- Sits on a hand-operated charging arm and drives a ratchet wheel, one stroke at a time; on the way back it clicks over the teeth.
- Datum: the wheel's axis. The pawl's pivot is 54 mm from it and moves round with the arm.
- Wheel: 53 teeth at a pitch of 6°, 12 mm wide, hardened, with radial driving faces from radius 37 to 40 mm. The other 42° are left uncut at radius 40 mm, and there the pawl idles. The pawl pushes the face that stands 38° ahead of its pivot.
- Pivot: a stud of 9.94 mm, with 10.4 mm between collar and clip, centred on the wheel's width.
- A light tension spring hooks onto a 4 mm pin, to be pressed into the pawl 14 mm from the pivot, on the side away from the wheel.
- The shaft resists with up to 38 N m.
- Greased, in a closed box. 1,500 a year.

The rounded tip leaves 2 mm of the 3 mm tooth in contact, at a mean radius of 39 mm. There 38 N m is about 970 N, and on a 10 mm thick pawl that means 48 MPa. Wear from clicking over the teeth matters more than strength, so the tip must be hard and the rest tough.

I cut the pawl by laser from 16MnCr5, drill and ream it, case-harden only the tip and grind its driving face. Ten millimetres fills the stud's 10.4 mm with some play and stays inside the wheel's width.

The driving face is radial, like the teeth, so the two meet flat. The tooth's reaction passes 3.7 mm from the pivot, on the side that turns the tip inward, so load pulls the pawl into mesh. Behind the tip the underside rises clear of the next tooth, and passes the others at about 1.5 mm.

The hub has a 10 mm radius round the 10 mm bore. A short tail carries the pressed-in spring pin.

The part in build123d (millimetres):

```python
"""Pawl. The origin lies on the pivot's axis, at one face; the wheel's axis is at x = -54.
Where there is an entry for each of two pawls, the first is this one's."""

import math
from build123d import *

def polar(radius, angle, centre=(0, 0)):
    return (centre[0] + radius * math.cos(math.radians(angle)), centre[1] + radius * math.sin(math.radians(angle)))


def heading(a, b):
    return math.degrees(math.atan2(b[1] - a[1], b[0] - a[0]))


PAWL_BORES = (10, 16)
PAWL_HUBS = (10, 13)
RATCHET_ROOT = 37
RATCHET_TIP = 40
PAWL_T = 10
PAWL_RS = (54, 85)
PAWL_LEADS = (38, 50)
PAWL_PLAY = 0.3
PAWL_ARMS, PAWL_NOSES = [(14, 0), (20, 90)], (8, 11)  # their tails as (length, angle), and the heights of their faces
POST_D = 4
ROOT_R = 0.5  # of the tip's corner
CUT = Mode.SUBTRACT


def holes(d, *points):
    with Locations(*points):
        Circle(d / 2, mode=CUT)


def outline(points, plane=Plane.XY):
    """A closed sketch through (u, v) or (u, v, corner radius)."""
    flat = [p[:2] for p in points]
    if sum(a[0] * b[1] - b[0] * a[1] for a, b in zip(flat, flat[1:] + flat[:1])) < 0:
        flat.reverse()
    with BuildSketch(plane) as sketch:
        Polygon(*flat, align=None)
        for point in points:
            if len(point) == 3:
                fillet(sketch.vertices().sort_by_distance((*point[:2], 0))[0], point[2])
    return sketch.sketch


def arm(a, radius_a, b, radius_b, mode=Mode.ADD):
    """Two round ends and their tangents, in the open sketch."""
    way, flare = heading(a, b), math.degrees(math.acos((radius_a - radius_b) / math.dist(a, b)))
    with BuildSketch() as sketch:
        with BuildLine():
            near = ThreePointArc(*[polar(radius_a, way + t, a) for t in (flare, 180, -flare)])
            far = ThreePointArc(*[polar(radius_b, way + t, b) for t in (-flare, 0, flare)])
            Line(near @ 1, far @ 0)
            Line(far @ 1, near @ 0)
        make_face()
    add(sketch.sketch, mode=mode)


play = PAWL_PLAY
n = 0
play = play

wheel, lead, hub, tail = (-PAWL_RS[n], 0), PAWL_LEADS[n], PAWL_HUBS[n], polar(*PAWL_ARMS[n])
with BuildPart() as part:
    with BuildSketch():
        arm((0, 0), hub, tail, 4.5)
        add(outline([polar(hub - 1, 40), (*polar(RATCHET_ROOT + PAWL_NOSES[n], lead - play, wheel), 2), (*polar(RATCHET_ROOT - 0.1, lead - play, wheel), ROOT_R),
                     (*polar(RATCHET_TIP + 2, lead - 8, wheel), 3), polar(hub - 1, 200)]))
        holes(PAWL_BORES[n], (0, 0))
        holes(POST_D, tail)
    extrude(amount=PAWL_T)

result = part.part
```
